1,600 of these are needed a year: the left half of a double door on a delivery robot's cargo box, opened by a motor and handled by the public.

Measure in mm from the hinge axis: x outward, y toward the middle of the doorway, z from the underside of the box's base.

- Hinge: a 5 mm steel rod on the axis, from z 4 to 268.5. It turns in bushes in the box and must turn with the leaf.
- Bush flanges end at z 10 below and z 262 above.
- Doorway: its side stands at y -8 and comes no further forward than x -8.5, so the leaf's heel swings clear in front of it; the other leaf begins beyond y 157.
- A 2 mm aluminium skin covers the back at x -6. It has 3.3 holes at y 12 and 146, z 34, 142 and 250, and it carries the drive link, stop and lock. It is bonded to the leaf with methacrylate adhesive as well as screwed.
- The drive turns the leaf through 100° with up to 1.3 N m, applied at the foot of the skin.
- The front must look plain.

The drive twists the leaf from its foot, so it needs torsional stiffness at low weight. An open tray alone is soft in twist. Closed by the aluminium skin it becomes a box. That takes the adhesive: with six screws in clearance holes alone, the skin could slip along the walls.

The tray is a PC-ABS moulding, 12 mm deep with 2.5 mm walls, from y -7 to 156.4 and z 10.1 to 261. That leaves about 0.1 mm to the lower bush flange and 1 mm to the upper one. Three cross ribs stiffen the front. Six bosses take 2.9 mm thread-forming screws through the skin, so the front shows none.

The rod is pressed into 4.95 mm holes through the end walls and through a second small wall near the foot, where the drive acts. These holes run across the mould's draw and are drilled afterwards. Between z 40 and 230 the ribs are notched 8 mm wide, so the rod passes them freely.

The upright front edges are rounded to 1.5 mm.

The part in CadQuery (millimetres):

```python
"""Left leaf."""

import math
import cadquery as cq

THIN = 2.5
DRAFT, LEAST_DRAFT = 1, 0.6
PILOT = {2.2: 1.75, 2.9: 2.3, 3.5: 2.8}  # cored hole by thread-forming screw
BOX_H = 272
HINGE_Y = 157
ROD_SEAT = 4.95
LEAF_T, LEAF_Y, LEAF_Z = 12, (0.6, 164), (10.1, 261)
SKIN_SCREWS = [(y, z) for y in (12, 146) for z in (34, 142, 250)]


def tan(degrees):
    return math.tan(math.radians(degrees))


def prism(y0, y1, z0, z1, start, end, draft, inset=0, true_at=None):
    """An oblong carried along X. It has its size at true_at, and narrows along X by draft."""
    true_at = start if true_at is None else true_at
    first, last = (2 * (inset + (at - true_at) * tan(draft)) for at in (start, end))
    return (
        cq.Workplane("YZ", origin=(start, (y0 + y1) / 2, (z0 + z1) / 2))
        .rect(y1 - y0 - first, z1 - z0 - first)
        .workplane(offset=end - start)
        .rect(y1 - y0 - last, z1 - z0 - last)
        .loft(ruled=True)
    )


def pegs(radius, length, draft):
    """Cones at the skin's screws, from the back of the leaf, that widen along X by draft."""
    cone = cq.Solid.makeCone(radius, radius + length * tan(draft), length)
    return (
        cq.Workplane("YZ", origin=(back, 0, 0))
        .pushPoints(SKIN_SCREWS)
        .eachpoint(lambda loc: cone.moved(loc), True)
    )


def leaf_body(inset=0):
    """Of the left leaf, about its hinge."""
    return prism(
        HINGE_Y - LEAF_Y[1], HINGE_Y - LEAF_Y[0], *LEAF_Z,
        back - bool(inset), LEAF_T / 2 - inset, LEAST_DRAFT, inset, true_at=back,
    )


back = -LEAF_T / 2

hollow = leaf_body(THIN)
for z in (73, 136, 199):  # ribs
    hollow = hollow.cut(prism(-10, 170, z - 0.7, z + 0.7, back + 3, -back, -DRAFT))
seat = prism(-10, 20, LEAF_Z[0] + 5, LEAF_Z[0] + 6.5, back + 0.5, -back, -DRAFT)  # second seat of the rod
bosses = pegs(2.9, LEAF_T, LEAST_DRAFT)
hollow = hollow.cut(seat).cut(bosses)

leaf = (
    leaf_body()
    .faces(">X").edges("|Z").fillet(1.5)
    .cut(hollow)
    .cut(pegs(PILOT[2.9] / 2, LEAF_T - THIN, -LEAST_DRAFT))
    .cut(prism(-4, 4, 40, 230, back - 1, 3.2, DRAFT))  # the rod passes the ribs
    .cut(cq.Workplane("XY").circle(ROD_SEAT / 2).extrude(BOX_H))
)

result = leaf
```
